A rover wheel of two hollow aluminium halves, one on each side of its middle plane, is lit from inside by standing lamps near that plane, and the 24 equally spaced windows of each half need a clear filling that turns with it and keeps moon dust out. Measured outward from the middle plane, each window runs from 124 to 149 mm; it is 27 mm wide at radius 189 and 32 mm at radius 199. It takes the full width of a groove between two tread ribs, whose crests fall from radius 219 to 206 over that length. The groove's floor lies at radius 209 just before the window and at 188 just beyond it. The cavity inside narrows from radius 204 to 190 and ends at 149 mm in a shoulder that reaches in to radius 182. The filling goes in from the middle plane. It is fitted at 20 °C and cools to −55 °C in vacuum. Sixteen a year.

One ring with 24 teeth fills all the windows of a half at once, and a single stop places it. I cut it from 25 mm acrylic, the length of a window. The body is 375 mm outside and 344 mm inside, so its face overlaps the shoulder by 5.5 mm.

The teeth widen from 21 mm at radius 180 to 31 mm at radius 202.5. That leaves at least 1 mm on each flank for a bed of clear silicone. The bed is needed because acrylic shrinks more than aluminium: 203 mm × 47 × 10⁻⁶ × 75 K = 0.7 mm at the tips. Glued hard, the teeth would be strained by that.

The outline is laser-cut. The tips are then bevelled at 30° on the mill, down to radius 196 at the outer face, so that they follow the falling rim and stay well below the tread ribs, clear of the ground.

The part in FreeCAD (millimetres):

```python
"""Light ring. Its teeth fill the windows of one wheel half, bedded in clear silicone.

z = 0 is the ring's inner face, 124 mm from the wheel's middle plane, and z points outward; only tread() counts z from the middle plane.
"""

import math
import FreeCAD as App
import Part
from FreeCAD import Vector

WHEEL_R = 250
WHEEL_GAP = 13
TREAD_R = 330
TREAD_OFFSET = 19
GROOVES = 24
GROOVE_DEPTH = 9
LIGHT_Z, LIGHT_T, LIGHT_IN, LIGHT_BODY, LIGHT_BEVEL = 149, 25, 172, 188, 30
LIGHT_TOOTH = [(180, 10.5), (202.5, 15.5)]


def outline(points):
    """A closed outline."""
    corners = [Vector(x, y, 0) for x, y in points]
    return Part.Face(Part.makePolygon([*corners, corners[0]]))


def mirrored(half):
    return [*[(x, -y) for x, y in half], *half[::-1]]


def tread(z, depth=0):
    """The point of the wheel's barrel at z, depth under the ribs' crest."""
    centre = WHEEL_R - math.sqrt(TREAD_R**2 - (WHEEL_GAP + TREAD_OFFSET) ** 2)
    return centre + math.sqrt((TREAD_R - depth) ** 2 - (z + TREAD_OFFSET) ** 2), z


GROOVE_TURNS = [360 * (k + 0.5) / GROOVES for k in range(GROOVES)]
LIGHT_TOP = tread(LIGHT_Z, GROOVE_DEPTH)[0] + 1

origin, axis = Vector(0, 0, 0), Vector(0, 0, 1)

# The body is turned so that its seam lies inside a tooth.
body = Part.makeCylinder(LIGHT_BODY - 0.5, LIGHT_T).rotated(origin, axis, GROOVE_TURNS[0])
tooth = outline(mirrored(LIGHT_TOOTH)).extrude(Vector(0, 0, LIGHT_T))
ring = body.multiFuse([tooth.rotated(origin, axis, turn) for turn in GROOVE_TURNS]).removeSplitter()
ring = ring.cut(Part.makeCylinder(LIGHT_IN, LIGHT_T))

slope = math.tan(math.radians(LIGHT_BEVEL))
ring = ring.common(Part.makeCone(LIGHT_TOP + slope * LIGHT_T, LIGHT_TOP, LIGHT_T))

result = ring.removeSplitter()
Part.show(result)
```
